Design the shaft for the tail pulley of a belt conveyor that runs two shifts a day indoors. All positions are from the shaft's middle and apply to both sides.

- The pulley has two end discs, 6.35 mm thick with a 32.15 mm bore, centred at 219.4 mm. They stay fixed to the shaft for life.
- Each bearing has an inner ring of 30 mm bore, from 246.3 to 284.4 mm, with 0.8 mm chamfers. It carries at 262.2 mm, and its set screws bear at 279.4 mm. The bearings must slide off over the ends.
- The shaft passes the frame plates, 241.3 to 244.7 mm, in slots 40 mm high.
- The belt pulls with 900 N in each of its two runs, so 1800 N in all, at 31 rpm. No torque is taken off.
- Yearly need: 300.

The bearings' 30 mm bore sets the size here, not strength. Each side carries 900 N, 42.8 mm from disc to bearing: 900 × 42.8 / 3142 mm³ = 12 MPa at the disc, where bending is highest.

The shaft is turned from S355. This steel welds well, which matters because the discs are welded on; it is oiled afterwards.

- **Middle:** 31.75 mm in diameter and 492 mm long. It fits the discs with 0.4 mm of play and passes the frame slots with 4 mm above and below.
- **Journals:** 29.97 mm, within h9, so the rings slide on by hand and their set screws lock them.
- **Shoulders:** at 246 mm, 0.3 mm short of each ring, which places the pulley between its bearings. The 0.8 mm root radius matches the ring's chamfer.
- **Ends:** at 295 mm, so the set screws bear well inside the journal. Chamfers of 1 mm help the rings on.

The model, in FreeCAD:

```python
"""Tail shaft."""

import FreeCAD as App
import Part
from FreeCAD import Vector

SHAFT_D, JOURNAL, SHOULDER_Y = 31.75, 30, 246  # journals h9, for 206 bearing inserts
JOURNAL_PLAY, SHOULDER_R, SHAFT_LEAD = 0.03, 0.8, 1
TAIL_SHAFT_END = 295
far_end = TAIL_SHAFT_END
near_end = TAIL_SHAFT_END

journal_r = (JOURNAL - JOURNAL_PLAY) / 2
shaft = Part.makeCylinder(journal_r, far_end + near_end, Vector(0, 0, -far_end))
shaft = shaft.makeChamfer(SHAFT_LEAD, [e for e in shaft.Edges if isinstance(e.Curve, Part.Circle)])

body = Part.makeCylinder(SHAFT_D / 2, 2 * SHOULDER_Y, Vector(0, 0, -SHOULDER_Y))
shaft = shaft.fuse(body).removeSplitter()

# inner corners, where the journals meet the shoulders
corners = [
    e
    for e in shaft.Edges
    if isinstance(e.Curve, Part.Circle)
    and abs(e.Curve.Radius - journal_r) < 1e-3
    and abs(abs(e.Curve.Center.z) - SHOULDER_Y) < 1e-3
]
shaft = shaft.makeFillet(SHOULDER_R, corners)

result = shaft
Part.show(result)
```
